- Holds the forearm bearing's outer ring in a robot's elbow, and carries the seal that keeps grease in and oil mist out.
- Datum: front face of that bearing ring, on the forearm's axis.
- The bearing ring is 165 mm across and stands 3 mm out of an aluminium barrel of 184 mm diameter.
- Ten M5 screws on a 148 mm circle pass through the bearing into the barrel.
- Lip seal 115 × 135 × 13 mm, on a turning track of 115 mm.
- The forearm's shoulder turns 24 mm in front of the datum.
- The bearing carries up to 1 kN m of bending.
- The seal must run true to the bearing.
- Quantity: 40 a year.

The ring has to clamp the bearing and centre the seal, so I turn it from 6061-T6 and then drill it.

A short skirt fits over the 3 mm of bearing that stands out, with 0.02 mm of play on the radius. The seal is thus centred on the bearing itself. The skirt stops 0.4 mm short of the barrel, so the screws squeeze the bearing ring and not the housing.

The seal's seat is 135 mm across and 15 mm deep. A lip at its front holds the seal and clears the track by 2 mm. The ring ends 20 mm in front of the datum, which leaves 4 mm to the turning shoulder. Its outside follows the barrel's 184 mm and then slopes in.

Under 1 kN m the worst screw sees about 4 × 1,000/(10 × 0.148) = 2.7 kN. The heads are sunk 7 mm. Their counterbores leave 1.25 mm of metal to the sloping outside at the front, which is the tightest spot.

CAD program (FreeCAD, mm):

```python
"""Seal ring, turned about Z, which points forward along the forearm. The datum, the bearing's front face, lies at z = 180."""

import math
import FreeCAD as App
import Part
from FreeCAD import Vector

# Sealed crossed roller ring with screw holes in both races.
J4_RING_OUTER = 165
J4_RING_HOLES = 10
J4_RING_OUTER_CIRCLE = 148

SLIP = 0.02
NIP = 0.4  # the skirt stops so far short of the barrel, which is more than the tolerance of the bearing's width
BARREL_R = 92
BARREL_X = (66, 180)
SEAL_RING_L = 20
TRACK_D = 115
J4_PROUD = 3
BARREL_FACE_X = BARREL_X[1] - J4_PROUD
THREADS = {3: (0.5, 2.5, 3.4, 6.5, 5.5), 4: (0.7, 3.3, 4.5, 8, 7), 5: (0.8, 4.2, 5.5, 9.5, 8.5), 6: (1, 5, 6.6, 11, 10), 8: (1.25, 6.8, 9, 15, 13),
           10: (1.5, 8.5, 11, 18, 16), 12: (1.75, 10.2, 13.5, 20, 18), 16: (2, 14, 17.5, 26, 24)}
LEAD_IN = 0.5


def ring_of(diameter, count, first=0.0):
    return [(diameter / 2 * math.cos(a), diameter / 2 * math.sin(a)) for a in (math.radians(first + 360 * k / count) for k in range(count))]


def eased(points):
    """An outline of (r, z) corners; a third number chamfers that corner."""
    out = []
    for before, point, after in zip(points[-1:] + points[:-1], points, points[1:] + points[:1]):
        here = Vector(point[0], 0, point[1])
        if len(point) > 2:
            for p in (before, after):
                way = Vector(p[0], 0, p[1]) - here
                way.normalize()
                out.append(here + way * point[2])
        else:
            out.append(here)
    return out


def turned(profile):
    """The solid that an (r, z) outline sweeps about Z."""
    points = eased(profile)
    face = Part.Face(Part.makePolygon(points + points[:1]))
    return face.revolve(Vector(0, 0, 0), Vector(0, 0, 1), 360)


def clearance(spots, top, size, depth, sink):
    """Counterbored screw holes, sunk down from z = top."""
    tools = []
    for x, y in spots:
        tools.append(Part.makeCylinder(THREADS[size][2] / 2, depth, Vector(x, y, top - depth)))
        tools.append(Part.makeCylinder(THREADS[size][3] / 2, sink, Vector(x, y, top - sink)))
    return tools


J4_SEAL = (TRACK_D, 135, 13)
SEAL_RING = [(J4_SEAL[1] / 2, BARREL_X[1], LEAD_IN), (J4_RING_OUTER / 2 + SLIP, BARREL_X[1]), (J4_RING_OUTER / 2 + SLIP, BARREL_FACE_X + NIP, LEAD_IN), (BARREL_R, BARREL_FACE_X + NIP, LEAD_IN),
             (BARREL_R, BARREL_X[1] + 6), (80, BARREL_X[1] + SEAL_RING_L), (TRACK_D / 2 + 2, BARREL_X[1] + SEAL_RING_L, LEAD_IN), (TRACK_D / 2 + 2, BARREL_X[1] + 15), (J4_SEAL[1] / 2, BARREL_X[1] + 15)]
# Bearing screws
SEAL_RING_SCREWS = clearance(ring_of(J4_RING_OUTER_CIRCLE, J4_RING_HOLES, 18), BARREL_X[1] + SEAL_RING_L, 5, SEAL_RING_L, 7)

result = turned(SEAL_RING).cut(SEAL_RING_SCREWS)
Part.show(result)
```
